Middle section of a servo case, z 5.7 to 26.7 from the servo's underside, outline 40.4 × 20. Case sections locate above and below; 2 mm screws pass at (±18, ±7.7) from the body's centre.

On y = 0:
- x −10.2, output: bearing 11 × 3, z 19–22, 245 N. Below it a potentiometer, 7 mm pilot, ears at z 13.3, screws at y ±6.3. Overhead a 17.4 mm wheel from z 26.8; its 2.5 mm pin, radius 6.1, ends at z 23 and must stop ±95° from −x, 370 N.
- x 0.8: 4 mm bush, z 21.4–23.2; 15.4 mm wheel, z 23.4–24.4.
- x 9.8: motor 17 × 18, face z 20.6, nose 6 mm, M1.6 screws at y ±6. Its 3.8 mm pinion, up to z 24.6, drives that wheel. Above, a 4 mm bush, z 27.3–29.1, inside a rotating 8.5 mm bore.
- x −18.75 to −0.15, beside the motor: circuit board, 17 wide, z 9.2–10.2. The section below props it; this one must hold it down from above.

Lower rim at −x: 5.6 × 3 notch for a cable boot. 100,000 a year.

Gears need access from above and the motor from below, so the shell is a tube with a 1.4 mm deck across it at z 20.6. Injection-moulded PA6-GF30 suits 100,000 a year, and each room is cored from its own end with 0.5° draft.

The bearing sits in a cup hanging under the deck, bored 10.96 mm for a 0.04 mm press. A 7.05 mm bore below it centres the potentiometer.

Over the motor pinion stands a 7.8 mm hood, cut open on one side where the wheel meshes. A 5.8 mm boss on top holds the upper bush, and both clear the rotating bore.

The stops are buttresses joined to deck and wall. Each cradles the pin over about 1.8 × 3.3 mm, so 370 N gives roughly 60 MPa. Small cores at the wall limit sink marks.

A 0.9 mm lip locates the section above. It is interrupted where the output wheel needs the room.

The part in CadQuery (millimetres):

```python
"""Middle shell."""

import math
import cadquery as cq

CASE_L = 40.4
CASE_W = 20
CORNER_R = 1.1
LOWER_SEAM = 5.7
UPPER_SEAM = 26.7
SEAM_BREAK = 0.15  # chamfer on one rim of each shell
DRAFT = 0.5
WALL, TOP_WALL, ROOF = 1.2, 1, 1.1
LIP_T, LIP_H, LIP_PLAY, LIP_LEAD = 0.8, 0.9, 0.05, 0.3  # lips that locate the shells in each other
LIP_WINDOW, CORNER_WINDOW = 7.8, 4.2  # gaps in the lip beside the output wheel
INSIDE_R, FLOOR_R = 0.4, 0.3  # inside corners of the shells, upright and at the floor
LEAD_IN = 0.3  # chamfer at the mouth of a seat
SCREW_X, SCREW_Y = 18, 7.7
CORNERS = [(i * SCREW_X, j * SCREW_Y) for i in (-1, 1) for j in (-1, 1)]
POST_R = 2.2  # corner posts round the case screws
SCREW_HOLE = 2.2
SCREW_WAIST_Z = (LOWER_SEAM + UPPER_SEAM) / 2  # the holes widen from here to both ends
OUT_X = -10.2  # output axis
CORNER_ROOM = 0.2  # between the output wheel and the corner posts
STAGES = [(0.3, 10, 50, 0.35, 0.03), (0.3, 12, 48, 0.35, 0.03), (0.3, 12, 48, 0.3, 0.015), (0.4, 13, 42, 0.25, 0.015)]
WHEELS = [(module, teeth, -shift, backlash) for module, _, teeth, shift, backlash in STAGES]
CENTRES = [module * (pinion + wheel) / 2 for module, pinion, wheel, *_ in STAGES]
MIDDLE_X = OUT_X + CENTRES[3]
MOTOR_X = MIDDLE_X + CENTRES[0]
BUSH_L = 1.8
BUSH_SEAT = 4
BUSH_BOSS_D = 6.2
BUSH_PROUD = 0.2
BUSH_POCKET = 3  # behind a bush, for the pin's end and its grease
WHEEL_GAP = 0.5
STUB_PROUD = 0.2  # the turned-down teeth of a pinion or of the output shaft are pressed through its wheel
BELL_FACE, OUT_FACE = 1.4, 4.2  # width of the teeth of the second wheel and the output wheel
WHEEL_T = {1: 1, 2: 1.7, 3: 2.5, 4: OUT_FACE}  # thickness at the bore
PINION_FACE = {1: BELL_FACE + 2 * WHEEL_GAP, 2: WHEEL_T[3] + WHEEL_GAP + STUB_PROUD, 3: OUT_FACE + WHEEL_GAP}
PINION_L = {n: PINION_FACE[n] + WHEEL_T[n] + STUB_PROUD for n in PINION_FACE}
DECK_Z, DECK_T = 20.6, 1.4  # underside and thickness of the gear deck
DECK_TOP = DECK_Z + DECK_T
SEAT_FLOOR = 0.8  # under the middle pin and its bush
HOOD_D, HOOD_BORE, HOOD_H, HOOD_BOSS_D = 7.8, 4.2, 4, 5.8  # hood over the motor pinion
WHEEL_ROOM = 0.3  # round the first wheel
FIRST_SLIDE, SLIDE_ROOM = 1.8, 0.15  # the first gear goes down this far off its place, and slides under the hood
BAY_WALL_T, BAY_WALL_Z, BAY_PLAY = 1.1, 8.7, 0.15  # wall between motor and board
STOP_ANGLE, STOP_RADIUS = 95, 6.1  # hard stops outside the travel
STOP_L, STOP_CRADLE = 6, 0.9  # each is a buttress on deck and wall that cradles the pin
STOP_CORE_X, STOP_CORE_Y, STOP_CORE = -7.1, 8, (1.5, 1.1)  # cored at the wall against sink marks
LOWER_BUSH_Z = DECK_Z + SEAT_FLOOR
FIRST_Z = LOWER_BUSH_Z + BUSH_L
THIRD_Z = OUT_Z = FIRST_Z + PINION_L[1]
SECOND_Z = THIRD_Z + PINION_L[3] - PINION_L[2]
HOOD_ROOF = FIRST_Z + STUB_PROUD + WHEEL_T[1] + WHEEL_GAP
LOWER_BEARING = (5, 11, 3)
RING_PRESS = 0.04
LOWER_BEARING_Z = DECK_TOP - LOWER_BEARING[2]
LOWER_RELIEF_D = 9.4
RELIEF = 0.2
CUP_D, CUP_Z = LOWER_BEARING[1] + 2 * WALL, LOWER_BEARING_Z - RELIEF - ROOF  # the lower bearing's seat hangs under the deck
STOP_PIN_D = 2.5
MOTOR_D = 17
MOTOR_NOSE_D = 6
NOSE_PLAY = 0.1
MOTOR_SCREW_Y = 6
MOTOR_SCREW_HOLE = 1.8
BAY_WALL_X = MOTOR_X - MOTOR_D / 2 - BAY_PLAY - BAY_WALL_T
POT_W = 9
POT_H = 5
POT_PLAY = 0.1
POT_PILOT_D = 7
POT_PILOT_PLAY = 0.05
POT_SCREW_Y = 6.3
POT_EAR_T = 0.8
POT_SCREW_L = 5
POT_SCREW_PILOT = 1.35
POT_BOSS_D, POT_WEB_T = 2 * (POT_SCREW_Y - POT_W / 2 - POT_PLAY), 0.7  # a thin web ties each boss to the wall
POT_Z = CUP_Z - RELIEF - POT_H  # it seats on its ears, clear of the bearing's seat
BOARD_Z = 9.2
BOARD_T = 1
LEDGE_X = (-13.8, -4)
LEDGE_Y = 7.4
LEDGE_T = 1
NECK_W = 5.6
NECK_H = 3


def level(z, x=0, y=0):
    return cq.Workplane("XY", origin=(x, y, z))


def polar(radius, angle):
    return radius * math.cos(angle), radius * math.sin(angle)


def tip_d(gear):
    module, teeth, shift, _ = gear
    return module * (teeth + 2 + 2 * shift)


def drafted(plan, foot, top):
    """A plan extruded from the height foot to the height top, narrowing on its way."""
    return level(foot).placeSketch(plan).extrude(top - foot, taper=DRAFT)


def hollow(plan, mouth, floor):
    """A drafted pocket from the height mouth to the height floor, rounded where it ends."""
    end = ">Z" if floor > mouth else "<Z"
    return drafted(plan, mouth, floor).faces(end).edges().fillet(FLOOR_R)


def case_plan():
    return cq.Sketch().rect(CASE_L, CASE_W).vertices().fillet(CORNER_R).reset()


def disc(x, y, d, foot, top, angle=DRAFT):
    """A round body from the height foot to the height top, narrowing on its way."""
    height = abs(top - foot)
    end_r = d / 2 - height * math.tan(math.radians(angle))
    cone = cq.Solid.makeCone(d / 2, end_r, height, cq.Vector(x, y, foot), cq.Vector(0, 0, math.copysign(1, top - foot)))
    return cq.Workplane(obj=cone)


def room(wall, post_r, corner_r=INSIDE_R):
    """The inside of a shell in plan, between its walls and corner posts."""
    plan = (
        cq.Sketch()
        .rect(CASE_L - 2 * wall, CASE_W - 2 * wall)
        .push(CORNERS)
        .rect(2 * post_r, 2 * post_r, mode="s")
        .reset()
        .vertices("not(<X or >X or <Y or >Y)")
        .fillet(post_r)
        .reset()
    )
    if corner_r:
        plan = plan.vertices("<X or >X or <Y or >Y").fillet(corner_r).reset()
    return plan


def seat(x, y, mouth, d, depth, lead=LEAD_IN):
    """A round seat with a lead-in at its mouth; it runs up, or down if the depth is negative."""
    lead_end = mouth + math.copysign(lead, depth)
    return level(mouth, x, y).circle(d / 2).extrude(depth).union(disc(x, y, d + 2 * lead, mouth, lead_end, 45))


lip, lip_top, in_wall = TOP_WALL + LIP_PLAY, UPPER_SEAM + LIP_H, (CASE_W - WALL) / 2
boss_top, hood_top, under_wheel = FIRST_Z - BUSH_PROUD, SECOND_Z - BUSH_PROUD, OUT_Z - WHEEL_GAP
seat_d, first_room = LOWER_BEARING[1] - RING_PRESS, tip_d(WHEELS[0]) / 2 + WHEEL_ROOM

hood = (
    disc(MOTOR_X, 0, HOOD_D, DECK_TOP, DECK_TOP + HOOD_H)
    .cut(disc(MIDDLE_X, 0, 2 * first_room, DECK_TOP, DECK_TOP + HOOD_H, -DRAFT))
    .cut(level(DECK_TOP, MOTOR_X).circle(HOOD_BORE / 2).extrude(HOOD_ROOF - DECK_TOP))
    .union(disc(MOTOR_X, 0, HOOD_BOSS_D, HOOD_ROOF, hood_top))
    .cut(seat(MOTOR_X, 0, hood_top, BUSH_SEAT, BUSH_PROUD - BUSH_L))
    .cut(level(hood_top, MOTOR_X).circle(BUSH_POCKET / 2).extrude(-(hood_top - HOOD_ROOF - WALL)))
)

along, pin_y = polar(STOP_RADIUS, math.radians(180 - STOP_ANGLE))
stop_foot, stop_w = DECK_TOP - LEAD_IN, in_wall - pin_y + STOP_PIN_D
stop_x = OUT_X + along + STOP_PIN_D / 2 - STOP_CRADLE + STOP_L / 2
stops = (
    level(stop_foot)
    .pushPoints([(stop_x, side * (in_wall - stop_w / 2)) for side in (-1, 1)])
    .rect(STOP_L, stop_w)
    .extrude(under_wheel - stop_foot, taper=DRAFT)
)
for x, y, d in (
    (OUT_X + along, pin_y, STOP_PIN_D),
    (OUT_X + along, -pin_y, STOP_PIN_D),
    (OUT_X, 0, LOWER_BEARING[1] + 2 * LIP_PLAY),
    (MIDDLE_X - FIRST_SLIDE, 0, tip_d(WHEELS[0]) + 2 * SLIDE_ROOM),
):
    stops = stops.cut(disc(x, y, d, stop_foot, under_wheel, -DRAFT))

stop_cores = (
    level(lip_top)
    .pushPoints([(STOP_CORE_X, side * STOP_CORE_Y) for side in (-1, 1)])
    .slot2D(*STOP_CORE)
    .extrude(DECK_TOP - lip_top, taper=DRAFT)
)
bay_wall = (
    level(DECK_Z, BAY_WALL_X + BAY_WALL_T / 2)
    .rect(BAY_WALL_T, 2 * in_wall)
    .extrude(BAY_WALL_Z - DECK_Z, taper=DRAFT)
)
ledges = (
    level(DECK_Z)
    .pushPoints([(x, side * (LEDGE_Y + in_wall) / 2) for x in LEDGE_X for side in (-1, 1)])
    .rect(LEDGE_T, in_wall - LEDGE_Y)
    .extrude(BOARD_Z + BOARD_T - DECK_Z, taper=DRAFT)
)
pot_bosses = (
    level(DECK_Z)
    .pushPoints([(OUT_X, side * (POT_SCREW_Y + in_wall) / 2) for side in (-1, 1)])
    .rect(POT_WEB_T, in_wall - POT_SCREW_Y)
    .extrude(POT_Z + POT_EAR_T - DECK_Z, taper=DRAFT)
)
for side in (-1, 1):
    pot_bosses = pot_bosses.union(disc(OUT_X, side * POT_SCREW_Y, POT_BOSS_D, DECK_Z, POT_Z + POT_EAR_T))

rim = level(UPPER_SEAM).placeSketch(room(lip, POST_R + LIP_PLAY)).extrude(LIP_H).faces(">Z").edges().chamfer(LIP_LEAD)
# the gaps in the lip where the output wheel fills it: at three walls and at two corner posts
for angle, width in ((90, LIP_WINDOW), (135, CORNER_WINDOW), (180, LIP_WINDOW), (225, CORNER_WINDOW), (270, LIP_WINDOW)):
    window = cq.Workplane("XY").box(CASE_W, width, LIP_H, centered=(False, True, False))
    rim = rim.cut(window.rotate((0, 0, 0), (0, 0, 1), angle).translate((OUT_X, 0, UPPER_SEAM)))

shell = drafted(case_plan(), LOWER_SEAM, UPPER_SEAM).faces("<Z").edges().chamfer(SEAM_BREAK).union(rim)
# gear deck, with a well above it and the room for motor and board below
shell = (
    shell.cut(hollow(room(lip + LIP_T, POST_R + LIP_PLAY + LIP_T, 0), lip_top, DECK_TOP))
    .cut(hollow(room(WALL, POST_R), LOWER_SEAM, DECK_Z))
    .cut(level(under_wheel, OUT_X).circle(tip_d(WHEELS[3]) / 2 + CORNER_ROOM).extrude(lip_top - under_wheel))
    .union(hood)
    .union(disc(OUT_X, 0, CUP_D, DECK_Z, CUP_Z))
    .union(level(DECK_TOP, MIDDLE_X).circle(BUSH_BOSS_D / 2).extrude(boss_top - DECK_TOP))
    .union(bay_wall)
    .union(ledges)
    .union(pot_bosses)
)
# seats and holes
for side in (-1, 1):
    shell = shell.cut(seat(OUT_X, side * POT_SCREW_Y, POT_Z + POT_EAR_T, POT_SCREW_PILOT, POT_SCREW_L))
shell = (
    shell.cut(seat(OUT_X, 0, DECK_TOP, seat_d, -LOWER_BEARING[2]))
    .cut(level(DECK_TOP, OUT_X).circle(LOWER_RELIEF_D / 2).extrude(-(LOWER_BEARING[2] + RELIEF)))
    .cut(seat(OUT_X, 0, CUP_Z, POT_PILOT_D + POT_PILOT_PLAY, DECK_TOP - CUP_Z))
    .union(stops)
    .cut(stop_cores)
    .cut(seat(MOTOR_X, 0, DECK_Z, MOTOR_NOSE_D + NOSE_PLAY, DECK_T))
    .cut(
        level(DECK_Z, MOTOR_X)
        .pushPoints([(0, -MOTOR_SCREW_Y), (0, MOTOR_SCREW_Y)])
        .circle(MOTOR_SCREW_HOLE / 2)
        .extrude(DECK_T)
    )
    .cut(seat(MIDDLE_X, 0, boss_top, BUSH_SEAT, LOWER_BUSH_Z - boss_top))
)
for x, y in CORNERS:
    for seam in (LOWER_SEAM, UPPER_SEAM):
        shell = shell.cut(disc(x, y, SCREW_HOLE, SCREW_WAIST_Z, seam, -DRAFT))
shell = shell.cut(level(LOWER_SEAM, -CASE_L / 2).box(4 * WALL, NECK_W, NECK_H, centered=(True, True, False)))

result = shell
```
